240 of these fixed shafts a year each carry a vehicle's powered wheel. In mm outward from the hull's face, it is held in a 35 bore from -14 to 44 by a 10 x 8 x 40 key and two M8 screws from below at 20 and 36, and sealed in a 43.5 bore from 44 to 50; it carries a 40 shaft seal at 53, ball bearings 6206 at 62, 6905 at 109 and 123, and 6303 at 173, a stator carrier of 30 bore with an 8 x 7 x 22 key from 78 to 104, and a 12 thick planet carrier at 160 with a spline of 42 teeth, module 0.5, 25°. An 8 mm cable runs from its inner end to the stator at 88, and the shaft takes 710 N at 150, 400 N sideways 250 below its axis, and 213 Nm at the planet carrier.

Seal, bearings and carriers must slide on from the outer end, so the diameters step down outward: 40, 30, 25, 22 and 17 mm, then an M16 x 1.5 thread. One nut there clamps the whole stack. The shoulder at 62 mm takes that clamp; the later shoulders stay 0.5 mm short of the pieces, so they can't hold the stack apart.

I turn it from 42CrMo4. The smallest solid section that carries the gear reaction is the 19.6 mm waist behind the spline, where the hob runs out. There 213 Nm gives 16T/πd³ = 144 MPa. At the cable slot, taken as an open ring 8 mm thick and 51 mm round without the keyway opposite, 3T/Lt² gives about 196 MPa. This steel takes both when quenched and tempered.

The seal's track is induction hardened and ground against grit. The cable runs in a 14 mm bore, which ends at about 100 mm, and leaves by a 20 x 10 mm slot opposite the stator's key.

CAD program (CadQuery, mm):

```python
"""Axle."""

import math
from math import cos, radians, sin, tan
import cadquery as cq

INNER_BEARING_Z = 62
CARRIER_Z = 160
CARRIER_T = 12
SPLINE_TEETH = 42
SPLINE_MODULE = 0.5
SPLINE_ANGLE = 25
SPLINE_PLAY = 0.02
SPLINE_HUB_ROOT = 22.2
SPLINE_ROOT = SPLINE_MODULE * (SPLINE_TEETH - 2.5)
RUN_OUT, RUN_OUT_R = (19.6, 150, 157), 3  # a rounded waist behind the spline, for the hob
CARRIER_END = CARRIER_Z + CARRIER_T
HOUSING_END = 50
HOUSING_SPIGOT = 14
COLLAR_BORE, COLLAR_START, COLLAR_GROOVE = 43.5, 44, (40.3, 45.6, 48.25)  # for an O-ring 40 x 2 on the axle
AXLE_SCREW_Z = (20, 36)
TAIL_KEY, TAIL_KEY_Z = (10, 8, 40, 5), 14  # width, height, length and depth in the shaft, to DIN 6885
STATOR_KEY, STATOR_KEY_Z = (8, 7, 22, 4), 91
CABLE_BORE, CABLE_BORE_END, CABLE_SLOT, CABLE_SLOT_Z = 14, 98, (20, 10), 88
AXLE_START, AXLE_END = -HOUSING_SPIGOT, 204.5
NOSE_THREAD = (16, 1.5, 186.8, AXLE_END)
NOSE_RELIEF, AXLE_COLLAR = (13.7, 184.3, NOSE_THREAD[2]), (COLLAR_BORE - 0.1, HOUSING_END)
TAIL_D, SEAT_D, NECK_D = 34.93, 30, SPLINE_MODULE * (SPLINE_TEETH + 2)  # the tail slides into a bore of 35
SEAL = (40, 52, 7)
AXLE_SEATS = [(TAIL_D, AXLE_START, COLLAR_START), (SEAL[0], AXLE_COLLAR[1], INNER_BEARING_Z), (SEAT_D, INNER_BEARING_Z, 103.5), (25, 103.5, 131.5), (NECK_D, 131.5, 171.5),
              (17, 171.5, NOSE_RELIEF[1])]
AXLE = [(CABLE_BORE, AXLE_START, 0.5), (*AXLE_SEATS[0][:2], 1), AXLE_SEATS[0][::2],
        (AXLE_COLLAR[0], COLLAR_START, 0.5), (AXLE_COLLAR[0], COLLAR_GROOVE[1]), COLLAR_GROOVE[:2], COLLAR_GROOVE[::2], (AXLE_COLLAR[0], COLLAR_GROOVE[2]),
        (*AXLE_COLLAR, 0.5), *(corner for d, start, end in AXLE_SEATS[1:5] for corner in ((d, start), (d, end, 0.8))),
        AXLE_SEATS[5][:2], AXLE_SEATS[5][::2], NOSE_RELIEF[:2], NOSE_RELIEF[::2], (NOSE_THREAD[0], NOSE_RELIEF[2]), (NOSE_THREAD[0], AXLE_END, 1), (0, AXLE_END),
        (0, CABLE_BORE_END + 2.5), (CABLE_BORE, CABLE_BORE_END)]


def polar(radius, angle):
    return (radius * cos(radians(angle)), radius * sin(radians(angle)))


def chamfered(section):
    """A half section as plain (radius, z) corners."""
    spots, out = [cq.Vector(p[0] / 2, p[1]) for p in section], []
    for k, here in enumerate(spots):
        legs = [here + (spots[n % len(spots)] - here).normalized() * section[k][2] for n in (k - 1, k + 1)] if len(section[k]) > 2 else [here]
        out += [(p.x, p.y) for p in legs]
    return out


def tooth_side(teeth, radius, thinner, module, pressure):
    """Half the angle of an involute tooth at that radius."""
    involute = lambda a: tan(a) - a
    base = module * teeth / 2 * cos(radians(pressure))
    return math.degrees((math.pi * module / 2 - thinner) / (module * teeth) + involute(radians(pressure)) - involute(math.acos(min(1, base / radius))))


def spline(workplane, root_d, tip_d, thinner=0.0):
    """The outline of a spline with a tooth on +x."""
    root, tip, step = root_d / 2, tip_d / 2, 360 / SPLINE_TEETH
    flank = [(r, tooth_side(SPLINE_TEETH, r, thinner, SPLINE_MODULE, SPLINE_ANGLE)) for r in (root, (2 * root + tip) / 3, tip)]
    wire = workplane.moveTo(*polar(root, -flank[0][1]))
    for k in range(SPLINE_TEETH):
        middle = k * step
        rise, fall = [polar(r, middle - a) for r, a in flank], [polar(r, middle + a) for r, a in flank[::-1]]
        if k:
            wire = wire.lineTo(*rise[0])
        wire = wire.threePointArc(*rise[1:]).lineTo(*fall[0]).threePointArc(*fall[1:])
    return wire.close()


waist, start, end = RUN_OUT
axle = cq.Workplane("XZ").polyline(chamfered(AXLE)).close().revolve(360, (0, 0), (0, 1))

for (width, _, length, depth), z, d in ((TAIL_KEY, TAIL_KEY_Z, TAIL_D), (STATOR_KEY, STATOR_KEY_Z, SEAT_D)):
    axle = axle.cut(cq.Workplane("ZY", origin=(depth - d / 2, 0, z)).slot2D(length, width).extrude(depth))
axle = axle.cut(cq.Workplane("ZY", origin=(0, 0, CABLE_SLOT_Z)).slot2D(*CABLE_SLOT).extrude(-20))

run_out = (
    cq.Workplane("XZ")
    .pushPoints([(waist / 2 + RUN_OUT_R, (start + end) / 2)])
    .slot2D(end - start + 2 * RUN_OUT_R, 2 * RUN_OUT_R, 90)
    .revolve(360, (0, 0), (0, 1))
)
axle = axle.cut(run_out)

teeth = spline(cq.Workplane("XY", origin=(0, 0, end)), SPLINE_ROOT, SPLINE_HUB_ROOT, SPLINE_PLAY).extrude(CARRIER_END - end)
gaps = cq.Workplane("XY", origin=(0, 0, end)).circle(NECK_D).extrude(CARRIER_END - end).cut(teeth)
axle = axle.cut(gaps)

screws = cq.Workplane("XZ").pushPoints([(0, z) for z in AXLE_SCREW_Z]).circle(4).extrude(TAIL_D / 2)  # M8
axle = axle.cut(screws)

result = axle
```
